- Closes a robot's charging dock from below and carries its electrical parts.
- Datum: supporting surface, under the dock's tower; y toward the wall.
- Cavity of the dock's base: half-width 56.5 at the back, 49.5 at the tips; y 23.5 to −105.5. A notch between two prongs runs from ±24.5 at the tips to ±21.5 at y −41.5. These sizes are at the lower edge, z 1; by z 2.8 the walls lean in by 0.1, at the tips by 0.7.
- Base bosses end at z 5.2, at (±47, −48) and (±30, −12), for 2.2 mm screws.
- Two contact strips, 4 wide, undersides at z 6, fixing holes at (±35, −45). They must stay straight: each rises through a slot in the base, 4.7 wide at the strip's tip, and its tip is 39 mm from its hole. A rib of the base presses on each at y −59.
- Supply socket: 9 × 9 × 14, axis along x at y 0, z 8, face at x 55.7; tags behind it above z 8.5. Plug pushed in with 30 N.
- Feet 1 mm high go underneath.
- 100,000 a year.

Contacts and socket sit on this one piece so they can be wired before the dock is closed. It is an ABS moulding, 1.8 mm thick, with 0.3 mm of room to the base's walls at its upper edge, where they are closest.

The plug's 30 N is the main load. The socket lies in a cradle, sunk 2.5 mm, with a back wall 1.9 mm thick and 12.6 mm wide; even with the whole push at its top edge, bending there is about 10 MPa. The wall stops at z 6, below the solder tags. The plug pushes 2 mm higher and would tip the socket out of the cradle, so the socket is glued in.

Each contact rests on a raised seat at z 6 with a pilot hole for its screw. One screw alone would let the strip turn, so a low fence runs along each edge from y −42 to −57, 0.05 mm from the strip. Fences only 6 mm long and 0.3 mm away would let it turn by about 6°, which swings its tip 4 mm aside, and the base's slot leaves 0.35 mm. Between the long fences the strip can turn by only 0.1 mm in 15, which keeps its tip within 0.25 mm. They stop short of the base's rib, and end at z 6.3, just below the strip's top at z 6.4, so that the screw's head clamps the strip and not the fences.

The floor itself can shift by 0.15 mm on its screws, whose holes are 2.5 wide; with the little that it can turn, this adds up to 0.2 mm at the strips' tips. Together that is 0.45 mm, more than the slot leaves. The base's designer is therefore asked to widen both slots by 0.4 mm, to 5.1 at the strip's tip, which leaves 0.55 mm on each side.

Four bosses rise to meet the base at z 5.2. They are hollow from below, which sinks the screw heads above the underside and lets the dock stand on its feet.

The model, in FreeCAD:

```python
"""Dock floor."""

import math
import FreeCAD as App
import Part
from FreeCAD import Vector

DRAFT = 1.0
TALL_DRAFT = 0.6  # deep walls and ribs
THIN = 1.8
LEAD_IN = 0.3
SMALL_BOSS_D, SMALL_PILOT, SMALL_CLEAR = 4.8, 1.8, 2.5  # tapping screw 2.2
SIDES = (1, -1)  # right, left
DOCK_X, DOCK_TIP_X, DOCK_BACK, DOCK_TIP = 58.5, 51.5, 25.5, -107.5
NOTCH_X, NOTCH_Y = (22.5, 19.5), -43.5
DOCK_LOW = 1
DOCK_SEAM = -7.5
JACK_Z = 8
CONTACT_X = 35
CONTACT_W = 4
CONTACT_ROOT = -41
CONTACT_Z = 6
CONTACT_HOLE = 4
DOCK_SCREWS = [(s * x, y) for x, y in ((47, -48), (30, -12)) for s in SIDES]


def tan(degrees):
    return math.tan(math.radians(degrees))


def rect(x0, x1, y0, y1, r=0):
    return [(x0, y0, r), (x1, y0, r), (x1, y1, r), (x0, y1, r)]


def outline(corners, z, inset=0):
    """A closed outline at height z through counter-clockwise corners (x, y, radius), its sides moved in by the inset."""
    points = [Vector(x, y, z) for x, y, r in corners]
    stops = []
    for i, (x, y, r) in enumerate(corners):
        a = (points[i] - points[i - 1]).normalize()
        b = (points[(i + 1) % len(points)] - points[i]).normalize()
        turn = a.cross(b).z
        corner = points[i] + (b - a) * (inset / turn)
        if r:
            r -= math.copysign(inset, turn)
            half = a.getAngle(b) / 2
            length = r * math.tan(half)
            middle = corner + (b - a).normalize() * (r / math.cos(half) - r)
            stops.append((corner - a * length, middle, corner + b * length))
        else:
            stops.append((corner,))
    here, edges = stops[-1][-1], []
    for stop in stops:
        edges.append(Part.LineSegment(here, stop[0]).toShape())
        if len(stop) == 3:
            edges.append(Part.Arc(*stop).toShape())
        here = stop[-1]
    return Part.Wire(edges)


def prism(corners, z0, z1, draft=DRAFT):
    """An outline extruded from z0 to z1; it narrows by the draft on its way."""
    inset = abs(z1 - z0) * tan(draft)
    return Part.makeLoft([outline(corners, z0), outline(corners, z1, inset)], True, True)


def discs(d, spots, z0, z1, draft=DRAFT):
    """Round prisms from z0 up to z1."""
    height = z1 - z0
    if not draft:
        return [Part.makeCylinder(d / 2, height, Vector(x, y, z0)) for x, y in spots]
    return [Part.makeCone(d / 2, d / 2 - height * tan(draft), height, Vector(x, y, z0)) for x, y in spots]


def pilots(d, z0, z1, spots):
    """Cored holes for tapping screws, from their mouths at z0 down to z1, with a lead-in."""
    r, down = (d + 0.04) / 2, Vector(0, 0, -1)
    end = r - (z0 - z1) * tan(TALL_DRAFT)
    cones = []
    for x, y in spots:
        cones.append(Part.makeCone(r + LEAD_IN, r, LEAD_IN, Vector(x, y, z0), down))
        cones.append(Part.makeCone(r, end, z0 - LEAD_IN - z1, Vector(x, y, z0 - LEAD_IN), down))
    return cones


def dock_outline(inset=0, short=0):
    tip = DOCK_TIP + inset + short
    half = [(DOCK_X - inset, DOCK_BACK - inset, 24 - inset), (DOCK_X - inset, DOCK_SEAM, 60), (DOCK_TIP_X - inset - short / 4, tip, 9 - inset),
            (NOTCH_X[0] + inset + short / 4, tip, 8 - inset), (NOTCH_X[1] + inset, NOTCH_Y + inset, 10 + inset)]
    return [(-x, y, r) for x, y, r in half] + half[::-1]


DOCK_FLOOR_TOP, DOCK_BOSS_Z = DOCK_LOW + THIN, 5.2
JACK_X = DOCK_X - 2.8  # the socket's face

roots = [(s * CONTACT_X, CONTACT_ROOT - CONTACT_HOLE) for s in SIDES]

floor = prism(dock_outline(2.4, 0.6), DOCK_FLOOR_TOP, DOCK_LOW)
floor = floor.fuse(discs(8.4, DOCK_SCREWS, DOCK_FLOOR_TOP, DOCK_BOSS_Z)).removeSplitter()
floor = floor.cut(discs(5, DOCK_SCREWS, DOCK_LOW, DOCK_BOSS_Z - THIN))
floor = floor.cut(discs(SMALL_CLEAR, DOCK_SCREWS, DOCK_BOSS_Z - THIN, DOCK_BOSS_Z, 0))

for x, y in roots:
    w, h = SMALL_BOSS_D / 2, 7 / 2
    floor = floor.fuse(prism(rect(x - w, x + w, y - h, y + h, 1), DOCK_FLOOR_TOP, CONTACT_Z))
    # fences that keep the contacts straight; their tops are 0.05 from the strip, and below its screw's head
    for s in SIDES:
        fence_x, fence_y = x + s * (CONTACT_W / 2 + 0.65), y - 4.5
        fence = rect(fence_x - 0.6, fence_x + 0.6, fence_y - 7.5, fence_y + 7.5)
        floor = floor.fuse(prism(fence, CONTACT_Z + 0.3, DOCK_FLOOR_TOP, -TALL_DRAFT))
floor = floor.removeSplitter()
floor = floor.cut(pilots(SMALL_PILOT, CONTACT_Z, DOCK_LOW, roots))

# cradle of the socket
floor = floor.fuse(prism(rect(JACK_X - 16, JACK_X - 2, -6.3, 6.3), DOCK_FLOOR_TOP, JACK_Z - 2)).removeSplitter()
floor = floor.cut(prism(rect(JACK_X - 14.1, JACK_X, -4.6, 4.6), JACK_Z - 4.5, JACK_Z, -DRAFT))

result = floor.removeSplitter()
Part.show(result)
```
